Behind the sprung ferrule holder of a fibre plug, a buffered fibre of 0.9 mm must pass through a coil spring without touching it, and the liquid epoxy in the holder must not leak out. Taking the holder's rear end as datum, the holder has a 1.3 mm bore running 7.45 mm forward. A fixed body begins 1 mm behind the datum, with a bore that narrows from 1.6 to 1.48 mm over 6.75 mm and ends at a metal post. The holder moves back up to 1 mm at each mating, for 500 matings, at 0 to 60 °C, and the part we need moves with it. We use 800,000 a year.

The part has to seal at one end and slide at the other, so it is a plain length of extruded PTFE tube, cut square. PTFE slides easily and is soft enough to press into a smaller hole.

The outside is 1.4 mm. Pushed 3.5 mm into the 1.3 mm bore, it closes tight, and no epoxy gets out round it. The wall is 0.15 mm, so the pressed end still has a bore of about 1.0 mm for the 0.9 mm buffer. That bore stays open round the buffer, so the epoxy must be metered. Ahead of the tube, 3.95 mm of the holder's bore has room for 2.7 mm³ beside the buffer: put in at most 2.5 mm³, as any surplus can run back through the tube into the fixed body.

The length is 8 mm. That leaves 4.5 mm outside the holder: 1 mm crosses the gap and 3.5 mm lies in the fixed body, so the tube never leaves its guide. With the holder fully back, its end is 4.5 mm inside, where the bore is still 1.52 mm, and 2.25 mm short of the post.

The model, in CadQuery:

```python
"""Guide tube. z = 0 is its pressed end, 3.5 mm forward of the holder's rear end; z points to the rear."""

import cadquery as cq

GUIDE_D, GUIDE_WALL, GUIDE_LENGTH = 1.4, 0.15, 8  # pressed into the holder

result = (
    cq.Workplane("XY")
    .circle(GUIDE_D / 2)
    .circle(GUIDE_D / 2 - GUIDE_WALL)
    .extrude(GUIDE_LENGTH)
)
```
